- Datum: centre of a 60 mm ball; seam z = 0, rear pole z = 30. This half closes a toy's battery ball and holds its charging side.
- Front half: four tongues at 45° to x and y, radius 28.0 to 28.95, 1.5 high, 24° long.
- Four 2 × 10 screws, heads 3.8, points 1.6 long, at x ±14, y ±21, driven from this side; they need 5 mm of thread beyond z = -1.2, where the front half's holes run to z = -11.5. Cradle ears fill z = 0 to 1.2.
- Four cups on ±x, ±y, mouths 29 out: rim radius 9.4; flange radius 10.5, 2.3 to 3.5 behind the mouth, flats z ±9.7; body radius 9. Pull 30 N, bending 0.28 N m.
- Circuit board: outer face z = 21.6, 2 mm screws at x ±11.5 reaching 4 mm further. Its USB socket, 7.5 × 2.5, ends at z = 28.8.
- Two light guides: arcs of radius 6.6, 96° about ±y, 1.4 wide; flange face z = 26.6.
- Indoors, falls of 0.75 m; 20,000 yearly.

Everything a user reaches from behind passes through this wall, so its openings decide the tool. I mould it in ABS, 2 mm thick, and let the cavity form screw wells, port and lamp windows from outside.

The wells are 4.1 mm wide at their floor, for 3.8 mm heads, and widen outward with the draft. Their floor at z = 2.8 leaves 1.6 mm of plastic under the head. From there a 2 × 10 screw puts 6 mm into the front half. Of that, 1.6 mm is point, so only 4.4 mm of full thread would hold, 0.6 mm less than needed. I therefore fit 2 × 12 screws in place of the brief's 2 × 10: they hold by 6.4 mm and end at z = -9.2, 2.3 mm short of the bottom of the front half's holes. The boss ends at z = 1.2 and clamps the cradle's ear.

Inside the pole a flat of 18 mm diameter at z = 26.6 seats both light guides. Their windows leave 0.05 mm a side there. The port clears the USB socket by about 0.25 mm all round.

Rebates 1.7 mm deep and 25° long take the tongues with 0.2 mm to spare in depth. The cup grooves pinch each flat by 0.02 mm, so a cup can neither turn nor rattle.

The part in build123d (millimetres):

```python
"""Battery rear shell."""

from functools import cache
from math import radians, sqrt, tan
from build123d import *

BALL_R = 30
WALL = 2
BALL_FACE = 29
DRAFT, MOULD_TURN = 0.75, -45
FIT = 0.05  # play a side between mouldings that locate each other
SLACK = 0.2  # room for the tolerances of a stack of mouldings
PINCH = 0.02  # interference of mouldings that must not knock; their steel is tuned at try-out
RIM_R = 9.4
CUP_R = 9
FLANGE_R, FLANGE_FLAT, FLANGE_TOP, FLANGE_FOOT, SADDLE_DEPTH = 10.5, 9.7, 2.3, 3.5, 4.6
FLANGE_SEAT_R = FLANGE_R + 0.1
DIAGONALS = (45, 135, 225, 315)
PILOT_D = 1.6
CLEAR_D = 2.2
BOSS_D = 4.6
PLATE_T = 1.6
STEP_H, STEP_ARC = 1.5, 24  # step joint of the two battery shells
SHELL_SCREWS = [(x, y) for x in (-14, 14) for y in (-21, 21)]  # 2 x 12; a 2 x 10 holds by too little full thread
SCREW_WELL_D, EAR_T, SHADOW_GAP = 4.4, 1.2, 0.2
LINE_W, LINE_FROM, LINE_TO = 0.5, 17, 70  # grooves on the meridians, in degrees from the pole
POWER_TOP = 21.6
POWER_SCREWS = [(-11.5, 0), (11.5, 0)]
GUIDE_R, GUIDE_W, GUIDE_ARC, GUIDE_SEAT = 6.6, 1.4, 96, 26.6
USB_W = 7.5
USB_H = 2.5


def rise(radius, r):
    """Height of a sphere at the distance r from its axis."""
    return sqrt(radius**2 - r**2)


def lean(height):
    """What the draft takes off a wall of that height."""
    return abs(height) * tan(radians(DRAFT))


def section(*points):
    """A closed section in the XZ plane. A point with a third value is reached by an arc of that radius, clockwise if positive."""
    with BuildSketch(Plane.XZ) as sketch:
        with BuildLine():
            for a, b in zip(points, points[1:] + points[:1]):
                RadiusArc(a[:2], b[:2], b[2]) if len(b) == 3 else Line(a[:2], b[:2])
        make_face()
    return sketch.sketch


def post(d, root, tip, lead_in=0):
    """A drafted round post or core pin, d across at its tip, with a chamfer of lead_in flaring out at its root."""
    r, way = d / 2 + lean(tip - root), 1 if tip > root else -1
    foot = [(r + lead_in, root), (r, root + way * lead_in)] if lead_in else [(r, root)]
    with BuildPart() as pin:
        revolve(section((0, root), *foot, (d / 2, tip), (0, tip)), Axis.Z)
    return pin.part


def pilot(mouth, floor):
    """The cored hole for a thread-forming screw."""
    return post(PILOT_D - lean(floor - mouth), mouth, floor, lead_in=0.3)


def turned(*angles):
    return Locations(*[Rot(0, 0, angle) for angle in angles])


@cache
def cup_seats(face):
    """The four keyed grooves on a shell's seam. They wedge a cup's flange, and the two shells pinch its flats as they are drawn shut."""
    top, foot = FLANGE_TOP + PINCH / 2, FLANGE_FOOT - PINCH / 2
    with BuildPart() as seat:
        revolve(section((0, 2), (RIM_R, 2), (RIM_R, -top + 0.03), (FLANGE_SEAT_R, -top - 0.035), (FLANGE_SEAT_R, -foot + 0.035),
                        (CUP_R + FIT, -foot - 0.05), (CUP_R + FIT, -SADDLE_DEPTH - 1), (0, -SADDLE_DEPTH - 1)), Axis.Z)
        Box(30, 2 * (FLANGE_FLAT - PINCH), 30, mode=Mode.INTERSECT)
    with BuildPart() as seats:
        with Locations(*[Rot(0, 0, angle) * Rot(90, 0, 0) * Pos(0, 0, face) for angle in (0, 90, 180, 270)]):
            add(seat.part)
    return seats.part


def saddles(radius, face):
    """The four pads inside a half shell into which the cups' grooves are cut."""
    middle = radius - WALL / 2
    with BuildPart() as pads:
        revolve(section((0, 0), (0, middle), (middle, 0, middle)), Axis.Z)
        with BuildSketch():
            Rectangle(2 * (face - SADDLE_DEPTH), 2 * (face - SADDLE_DEPTH))
        extrude(amount=radius, taper=DRAFT, mode=Mode.SUBTRACT)
    return pads.part


def step_joint(radius, top, span, play=0, ridge=0):
    """One segment of a seam's tongue, or with play of its rebate, centred on X; ridge is the height of an energy director on its tip."""
    inner, outer = radius - WALL - 6 * play, radius - WALL / 2 - FIT + play
    middle = (inner + outer) / 2 - 0.1
    director = [(middle + 0.25, top), (middle, top - ridge), (middle - 0.25, top)] if ridge else []
    with BuildPart() as segment:
        revolve(section((inner, 0), (outer, 0), (outer, top - (0.3 if top > 0 else -0.3)), (outer - 0.15, top), *director, (inner, top)), Axis.Z, span)
    return segment.part.rotate(Axis.Z, -span / 2)


def as_moulded(piece):
    """A piece that seats the four cups lies with these on the diagonals, so that it is gated between two of them."""
    with BuildPart() as laid:
        with turned(MOULD_TURN):
            add(piece)
    return laid.part


def battery_half(bosses):
    """What the front and rear shells share: wall, cup seats, shadow gap and the grooves on the four meridians."""
    inner = BALL_R - WALL
    with BuildPart() as groove:
        with BuildSketch(Plane.XY):
            Polygon((BALL_R - LINE_W / 2, 0), (BALL_R + LINE_W / 2, -LINE_W), (BALL_R + LINE_W / 2, LINE_W), align=None)
        revolve(axis=Axis((0, 0, 0), (0, -1, 0)), revolution_arc=LINE_TO - LINE_FROM)
    with BuildPart() as shell:
        add(bosses)
        revolve(section((0, 0), (0, inner + WALL / 2), (inner + WALL / 2, 0, inner + WALL / 2)), Axis.Z, mode=Mode.INTERSECT)
        revolve(section((BALL_R - SHADOW_GAP, 0), (rise(BALL_R, SHADOW_GAP), SHADOW_GAP), (0, BALL_R, -BALL_R), (0, inner), (inner, 0, inner)), Axis.Z)
        add(saddles(BALL_R, BALL_FACE))
        add(cup_seats(BALL_FACE), mode=Mode.SUBTRACT)
        with Locations(*[Rot(0, 0, angle) * Rot(0, LINE_TO - 90, 0) for angle in (0, 90, 180, 270)]):
            add(groove.part, mode=Mode.SUBTRACT)
    return shell.part


def guide_outline(width):
    with BuildSketch() as outline:
        with BuildLine():
            arc = CenterArc((0, 0), GUIDE_R, 90 - GUIDE_ARC / 2, GUIDE_ARC)
        SlotArc(arc, width)
    return outline.sketch


def rear_openings():
    """Screw wells, charging port and the two lamp windows, all formed from outside."""
    with BuildPart() as openings:
        with Locations(*SHELL_SCREWS):
            add(post(SCREW_WELL_D - 0.3, BALL_R, EAR_T + PLATE_T))
            add(post(CLEAR_D, EAR_T + PLATE_T, EAR_T))
        with BuildSketch(Plane.XY.offset(BALL_R + 1)):
            RectangleRounded(USB_W + 0.6, USB_H + 0.6, 0.8)
        extrude(amount=GUIDE_SEAT - BALL_R - 1, taper=DRAFT)
        for angle in (0, 180):
            loft([guide_outline(GUIDE_W + play).moved(Pos(0, 0, z) * Rot(0, 0, angle)) for play, z in ((0.1, GUIDE_SEAT), (0.2, BALL_R + 1))], ruled=True)
    return openings.part


with BuildPart() as bosses:
    with Locations(*SHELL_SCREWS):
        add(post(SCREW_WELL_D + 2.2, BALL_R, EAR_T))
    with Locations(*POWER_SCREWS):
        add(post(BOSS_D - 0.4, BALL_R, POWER_TOP))
    add(post(2 * rise(BALL_R - WALL, GUIDE_SEAT) + 0.6, BALL_R - 1.5, GUIDE_SEAT))
with BuildPart() as shell:
    add(battery_half(bosses.part))
    with turned(*DIAGONALS):
        add(step_joint(BALL_R, STEP_H + SLACK, STEP_ARC + 1, FIT), mode=Mode.SUBTRACT)
    with Locations(*POWER_SCREWS):
        add(pilot(POWER_TOP, POWER_TOP + 4.6), mode=Mode.SUBTRACT)
    add(rear_openings(), mode=Mode.SUBTRACT)

result = as_moulded(shell.part)
```
